Behind a robot's beam, a sheet-metal tray carries a cable chain. Three of these arms hold the tray out from the beam.

- Datum: beam's rear face, arm's middle, tray's underside; mm.
- The beam offers two M8 threads at x ±25, z -42. Its flat face ends at z -84.5, where the beam's rounded corner begins.
- The tray is 150 wide, its middle at y 345. It is fixed from above by M6 screws at y 283 and 407, x 0; there's no access for a nut below.
- Each arm bears about 40 N of tray, chain and cables, and should sag no more than 1 mm, so that the chain rolls level.
- Surroundings: oil mist and vibration.
- Quantity: 240 a year.

The load is small but hangs 345 mm out, so stiffness sets the thickness. A strip 80 wide and 8 thick, held at the beam's face, sags about 0.8 mm under 40 N; at 4 mm it would be 6 mm. But the short leg also bends between its screws and the corner, which adds about 0.2 mm, and the long leg's own 21 N adds about 0.25 mm. An arm 8 mm thick would thus sag about 1.2 mm, 0.2 mm too much. So the strip is 10 mm thick: the three parts become about 0.4, 0.1 and, with 26 N of its own, 0.16 mm, which is under 0.7 mm in all. This thickness also gives the M6 screws a full thread in the arm itself, so no nuts are needed below.

I bend one laser-cut strip of S235 into an angle with a 16 mm inner radius, the least for bending 10 mm across the rolling direction without risk of cracks. The long leg runs to y 420, the tray's far edge, and supports its whole width. The short leg is 80 high, stays within the beam's face and takes the two M8 screws through 9 mm holes.

A welded bracket with a rib could be thinner, but this needs one cut, one bend and two taps. It is powder coated.

The part in build123d (millimetres):

```python
"""Tray arm."""

from functools import cache
from build123d import *

Y = Vector(0, 1, 0)
Z = Vector(0, 0, 1)


def grid(xs, ys):
    return [(x, y) for x in xs for y in ys]


def both(v):
    return (-v, v)


PITCH = {3: 0.5, 4: 0.7, 5: 0.8, 6: 1, 8: 1.25, 10: 1.5, 12: 1.75, 16: 2, 20: 2.5}
CLEAR = {3: 3.4, 4: 4.5, 5: 5.5, 6: 6.6, 8: 9, 10: 11, 12: 13.5, 16: 17.5, 20: 22}
COUNTERBORE = {6: (11, 6.5), 8: (15, 9)}
BEAM_W = 250
Y_CHAIN_Y = 470
Y_TRAY_W = 150
TRAY_ARM_W, TRAY_ARM_T, TRAY_ARM_LEG, TRAY_ARM_BOLTS, TRAY_SCREW_Y = 80, 10, 80, grid(both(25), [-42]), 62


def facing(point, way):
    return Plane(origin=point, z_dir=way).location


def on_y(y, points):
    return [(x, y, z) for x, z in points]


def bosses(points, way, d, length, mode=Mode.ADD):
    with Locations(*[facing(p, way) for p in points]):
        Cylinder(d / 2, length, align=(Align.CENTER, Align.CENTER, Align.MIN), mode=mode)


def holes(points, way, d, depth):
    bosses(points, way, d, depth, Mode.SUBTRACT)


def sink(points, way, mouth, d):
    """A countersink of 90 degrees on a hole of diameter d."""
    with Locations(*[facing(p, way) for p in points]):
        Cone(mouth / 2, d / 2, (mouth - d) / 2, align=(Align.CENTER, Align.CENTER, Align.MIN), mode=Mode.SUBTRACT)


def clear(points, way, m, depth, head=None):
    """Clearance holes for metric screws; head: "bored" or "sunk"."""
    holes(points, way, CLEAR[m], depth)
    if head == "bored":
        holes(points, way, *COUNTERBORE[m])
    if head == "sunk":
        sink(points, way, 2.24 * m, CLEAR[m])


def tap(points, way, m, depth, blind=False):
    """Tapped holes; a blind one is drilled three pitches deeper."""
    holes(points, way, m, depth)
    if blind:
        holes(points, way, round(m - PITCH[m], 1), depth + 3 * PITCH[m])


def outline(points, plane=Plane.XY):
    """A polygon; a third number rounds that corner."""
    with BuildSketch(plane) as sketch:
        Polygon(*[p[:2] for p in points], align=None)
        for u, v, *radius in points:
            if radius:
                fillet(sketch.vertices().sort_by_distance((u, v, 0))[0], radius[0])
    return sketch.sketch


def folded(path, t, plane, radius=None):
    """The section of a bent sheet that lies to the left of a path; the inner radius is one thickness unless given."""
    r, spots = radius or t, [Vector(*p) for p in path]
    ways = [(b - a).normalized() for a, b in zip(spots, spots[1:])]
    near, far = [], []
    for k, spot in enumerate(spots):
        before, after = ways[max(k - 1, 0)], ways[min(k, len(ways) - 1)]
        other = spot + Z.cross(before + after) * (t / (1 + before.dot(after)))
        turn = before.cross(after).Z
        radii = ((r + t,), (r,)) if turn > 1e-6 else ((r,), (r + t,)) if turn < -1e-6 else ((), ())
        near.append((spot.X, spot.Y, *radii[0]))
        far.append((other.X, other.Y, *radii[1]))
    return outline(near + far[::-1], plane)


@cache
def make_tray_arm():
    with BuildPart() as arm:
        reach = Y_CHAIN_Y + Y_TRAY_W / 2 - BEAM_W / 2
        extrude(folded([(reach, 0), (0, 0), (0, -TRAY_ARM_LEG)], TRAY_ARM_T, Plane.YZ, 16), TRAY_ARM_W / 2, both=True)
        clear(on_y(TRAY_ARM_T, TRAY_ARM_BOLTS), -Y, 8, TRAY_ARM_T)
        tap([(0, Y_CHAIN_Y - BEAM_W / 2 + y, 0) for y in both(TRAY_SCREW_Y)], -Z, 6, TRAY_ARM_T)
    return arm.part


result = make_tray_arm()
```
